This part is the whole of a single-use 384-well plate, read by light passing straight down. Heights start at its resting plane.

- Foot 127.76 x 85.48 mm, corners R1.6 to 4.8; top at 14.35 mm.
- 24 x 16 wells at 4.5 mm pitch, centred on the foot. Each takes 100 µL with 1.5 mm free above.
- A ledge at 6.10 mm, at least 1.27 mm wide. The body above, 122.5 to 124.5 by 80.5 to 82.3 mm, takes a loose lid.
- A flat film closes each well separately.
- It stacks on its own kind, shifting 1 mm at most, with reading faces untouched and at least 1 mm above the bench.
- Spinning at 1000 g presses the filled plate (120 µL a well, at 1.2 g/ml) down with 1170 N; only the outer foot is supported.
- Light of 400 to 800 nm, buffers, dilute ethanol, 50 °C.
- At most 75 g.
- 500,000 a year, from tools that open in a straight line.

Light has to pass through every well, and a joint under 384 of them invites leaks, so the plate is one injection moulding in clear polystyrene.

Square wells, 3.7 mm at the mouth and 11.35 mm deep, hold 129 µL; 100 µL leaves 2.2 mm free. They taper by 1.5° a side for the mould's pins and end in a flat 1 mm floor, 2 mm above the bench. Their tops stand 0.25 mm above the deck, so a film meets them first.

The border is a hollow shell about 1.5 mm thick, which keeps the mass to 64 g. Twelve ribs with rounded roots carry the spinning load from the well block to skirt and flange. They end 1.3 mm above the foot and land on the deck of the plate below, which leaves 0.45 mm between its mouths and the floor above. The flange's inside allows 0.7 mm of shift a side.

The gate sits in a shallow recess in one end, so its stub stays inside the footprint.

CAD program (FreeCAD, mm):

```python
"""Plate."""

import math

import FreeCAD as App
import Part
from FreeCAD import Vector

LENGTH, WIDTH, HEIGHT = 127.76, 85.48, 14.35
FLANGE_H = 6.1
FLANGE_R = 2
LEDGE = 2
SKIRT_L, SKIRT_W = LENGTH - 2 * LEDGE, WIDTH - 2 * LEDGE
SKIRT_R = 1.2
SKIRT_DRAFT = 1.5
CUT_CORNER = 8  # at A1 and P1
RIM_H = 0.25  # the wells stand above the deck, so that a film lands on them first
DECK_Z = HEIGHT - RIM_H
EDGE_R = 0.3
WALL = 1.5  # flange, ledge, skirt and deck
HOLLOW_R = 1.1  # the hollow's upright corners
LEDGE_R, DECK_R = 0.95, 0.5  # the hollow's edges under ledge and deck
DRAFT = 0.5  # flange, well block and ribs
COLUMNS, ROWS, PITCH = 24, 16, 4.5
MOUTH = 3.7
WELL_R = 0.5  # round corners keep liquid from wicking up
WELL_DEPTH = 11.35  # holds 129 µL to the brim
WINDOW = 3.1  # side of the flat well bottom
WELL_TAPER = math.degrees(math.atan((MOUTH - WINDOW) / 2 / WELL_DEPTH))
FLOOR = 1
FLOOR_Z = HEIGHT - WELL_DEPTH - FLOOR
RIM = 1  # the wall round the outer wells
BLOCK_L = (COLUMNS - 1) * PITCH + MOUTH + 2 * RIM
BLOCK_W = (ROWS - 1) * PITCH + MOUTH + 2 * RIM
RIBS = 3
SIDE_RIB_PITCH, END_RIB_PITCH = 8 * PITCH, 6 * PITCH
RIB = 1.2  # at the foot; the ribs carry the filled wells in a centrifuge
BLOCK_ROOT_R, ROOT_R = 1.4, 0.9  # rib roots at the block, and at skirt, ledge and flange
WEB, WEB_INSET = 1, 3.5  # under the cut corners
SEAT_Z = 1.3  # the ribs land on the deck of the plate below; the webs end level with them
RAMP_W, RAMP_R = 1.6, 3  # the ribs rise to the window face, clear of the rim below
LEAD_W, LEAD_H = 0.5, 0.8  # lead-in all round the flange's foot
GATE_W, GATE_H = 20, 1.4  # as thick as the roots of the well walls, which it packs
STUB = 0.35  # the most that the degating blade leaves
RECESS_W, RECESS = 25, 0.45  # keeps the stub inside the footprint
RECESS_DRAFT = 5  # at its ends, where the mould halves shut on each other
GATE_X = LENGTH / 2 - RECESS + FLANGE_H * math.tan(math.radians(DRAFT))


def spread(count, pitch):
    """Evenly spaced positions, centred on zero."""
    return [(i - (count - 1) / 2) * pitch for i in range(count)]


def outline(z, grow, length, width, radius=0, cut=0):
    """A rectangle's wire at height `z`, grown all round by `grow`; `cut` takes off the corners at -X."""
    x, y = length / 2 + grow, width / 2 + grow
    if cut:
        cut += grow * (2 - math.sqrt(2))
        points = [(x, -y), (x, y), (cut - x, y), (-x, y - cut), (-x, cut - y), (cut - x, -y)]
    else:
        points = [(x, -y), (x, y), (-x, y), (-x, -y)]
    corners = [Vector(px, py, z) for px, py in points]
    if not radius:
        return Part.makePolygon(corners + corners[:1])

    radius += grow
    arcs = []
    for i, corner in enumerate(corners):
        back = (corners[i - 1] - corner).normalize()
        ahead = (corners[(i + 1) % len(corners)] - corner).normalize()
        half = back.getAngle(ahead) / 2
        run = radius / math.tan(half)
        middle = corner + (back + ahead).normalize() * (radius / math.sin(half) - radius)
        arcs.append(Part.Arc(corner + back * run, middle, corner + ahead * run).toShape())
    edges = []
    for arc, following in zip(arcs, arcs[1:] + arcs[:1]):
        line = Part.LineSegment(arc.Vertexes[-1].Point, following.Vertexes[0].Point)
        edges += [arc, line.toShape()]
    return Part.Wire(edges)


def tapered(foot, top):
    """The solid between two level outlines, with flat sides and conical corners."""
    faces = [Part.Face(foot), Part.Face(top)]
    for low, high in zip(foot.Edges, top.Edges):
        a, b = low.valueAt(low.FirstParameter), low.valueAt(low.LastParameter)
        c, d = high.valueAt(high.FirstParameter), high.valueAt(high.LastParameter)
        if isinstance(low.Curve, Part.Circle):
            angle = math.degrees(low.LastParameter - low.FirstParameter)
            faces.append(Part.makeLine(a, c).revolve(low.Curve.Center, low.Curve.Axis, angle))
        else:
            faces.append(Part.Face(Part.makePolygon([a, b, d, c, a])))
    return Part.Solid(Part.Shell(faces))


def drafted(profile, start, end, angle):
    """The profile extruded from height `start` to height `end`, narrowing by `angle` a side.

    A profile is (length, width, corner radius, corner cut); the last two may be left out.
    """
    narrowing = abs(end - start) * math.tan(math.radians(angle))
    return tapered(outline(start, 0, *profile), outline(end, -narrowing, *profile))


def skirt_outline(grow=0, radius=SKIRT_R):
    """The skirt where it meets the ledge, grown all round by `grow`."""
    cut = CUT_CORNER + grow * (2 - math.sqrt(2))
    return SKIRT_L + 2 * grow, SKIRT_W + 2 * grow, radius, cut


def flange_inside(grow=0):
    """The flange's opening at its foot, grown all round by `grow`."""
    return LENGTH - 2 * (WALL - grow), WIDTH - 2 * (WALL - grow), HOLLOW_R + grow


def edges_at(form, z):
    """The edges centred at height `z`."""
    return [e for e in form.Edges if abs(e.CenterOfMass.z - z) < 0.001]


def stepped(flange, ledge_z, skirt, deck_z, radius):
    """Flange and skirt as one solid, the ledge's edges rounded: the shell's outside, or its hollow."""
    form = drafted(flange, 0, ledge_z, DRAFT)
    form = form.fuse(drafted(skirt, ledge_z, deck_z, SKIRT_DRAFT)).removeSplitter()
    return form.makeFillet(radius, edges_at(form, ledge_z))


def rib_form():
    """The ribs that tie the well block to skirt and flange."""
    rib = drafted((LENGTH, RIB), 0, DECK_Z, -DRAFT)
    side_rib = rib.rotated(Vector(0, 0, 0), Vector(0, 0, 1), 90)
    ribs = [side_rib.translated(Vector(x, 0, 0)) for x in spread(RIBS, SIDE_RIB_PITCH)]
    ribs += [rib.translated(Vector(0, y, 0)) for y in spread(RIBS, END_RIB_PITCH)]
    return ribs[0].multiFuse(ribs[1:]).removeSplitter()


def rib_roots(form):
    """The edges where the ribs meet block, skirt, ledge and flange."""
    roots = []
    for edge in form.Edges:
        centre = edge.CenterOfMass
        at_rib = any(abs(centre.x - x) < RIB for x in spread(RIBS, SIDE_RIB_PITCH)) or any(
            abs(centre.y - y) < RIB for y in spread(RIBS, END_RIB_PITCH)
        )
        if at_rib and SEAT_Z < centre.z < DECK_Z - 2 * WALL:
            roots.append(edge)
    return roots


def hollow_form():
    """The pockets between shell, well block and ribs, with rounded rib roots."""
    web = drafted((2 * CUT_CORNER, WEB), 0, FLANGE_H, -DRAFT)
    form = stepped(flange_inside(), FLANGE_H - WALL, skirt_outline(-WALL, HOLLOW_R), DECK_Z - WALL, LEDGE_R)
    form = form.cut(drafted((BLOCK_L, BLOCK_W, RIM), DECK_Z, 0, DRAFT))
    form = form.cut(rib_form())
    # The roots on the block bear most and take the larger radius
    block_root = DECK_Z - 2 * WALL  # only the roots on the block are longer
    form = form.makeFillet(ROOT_R, [e for e in rib_roots(form) if e.Length <= block_root])
    form = form.makeFillet(BLOCK_ROOT_R, [e for e in rib_roots(form) if e.Length > block_root])
    form = form.makeFillet(DECK_R, edges_at(form, DECK_Z - WALL))
    # A web under each cut corner
    for side in (-1, 1):
        place = Vector(WEB_INSET - SKIRT_L / 2, side * (SKIRT_W / 2 - WEB_INSET), 0)
        form = form.cut(web.rotated(Vector(0, 0, 0), Vector(0, 0, 1), side * 45).translated(place))
    return form


def seat_form():
    """The room under ribs and windows, which takes the top of the plate below."""
    ramp = (BLOCK_L + 2 * RAMP_W, BLOCK_W + 2 * RAMP_W)
    form = drafted(flange_inside(), 0, FLANGE_H - WALL, DRAFT)
    form = form.common(Part.makeBox(LENGTH, WIDTH, SEAT_Z, Vector(-LENGTH / 2, -WIDTH / 2, 0)))
    form = form.fuse(drafted(flange_inside(LEAD_W), 0, LEAD_H, math.degrees(math.atan(LEAD_W / LEAD_H))))
    form = form.removeSplitter()
    form = form.fuse(drafted(ramp, SEAT_Z, FLOOR_Z, math.degrees(math.atan(RAMP_W / (FLOOR_Z - SEAT_Z)))))
    form = form.removeSplitter()
    return form.makeFillet(RAMP_R, edges_at(form, FLOOR_Z))


def recess_form(reach):
    """The gate recess, open downward and outward over `reach`."""
    inner = LENGTH / 2 - RECESS
    outer = inner + reach
    top_y = RECESS_W / 2 - FLANGE_H * math.tan(math.radians(RECESS_DRAFT))
    sections = []
    for x, y, z in ((inner, RECESS_W / 2, 0), (GATE_X, top_y, FLANGE_H)):
        corners = [Vector(x, -y, z), Vector(outer, -y, z), Vector(outer, y, z), Vector(x, y, z)]
        sections.append(Part.makePolygon(corners + corners[:1]))
    return tapered(*sections)


def gate_form(reach):
    """The flat gate, from inside the flange's wall to `reach` beyond the recess."""
    corner = Vector(GATE_X - RECESS, -GATE_W / 2, FLANGE_H - GATE_H)
    return Part.makeBox(reach + RECESS, GATE_W, GATE_H, corner)


def well_form():
    """One tapered square well, flat right to its walls so that the whole bottom is a window."""
    form = drafted((MOUTH, MOUTH), HEIGHT, HEIGHT - WELL_DEPTH, WELL_TAPER)
    return form.makeFillet(WELL_R, edges_at(form, HEIGHT - WELL_DEPTH / 2))


# Flange, skirt and deck, and the top of the well block, which is the sealing plane
plate = stepped((LENGTH, WIDTH, FLANGE_R), FLANGE_H, skirt_outline(), DECK_Z, EDGE_R)
plate = plate.makeFillet(EDGE_R, edges_at(plate, DECK_Z))
plate = plate.fuse(drafted((BLOCK_L, BLOCK_W, RIM), DECK_Z, HEIGHT, DRAFT)).removeSplitter()
plate = plate.cut(hollow_form())
plate = plate.cut(seat_form()).removeSplitter()
plate = plate.cut(recess_form(WALL))
plate = plate.fuse(gate_form(STUB)).removeSplitter()
well = well_form()
plate = plate.cut([well.translated(Vector(x, y, 0)) for x in spread(COLUMNS, PITCH) for y in spread(ROWS, PITCH)])

result = plate
Part.show(result)
```
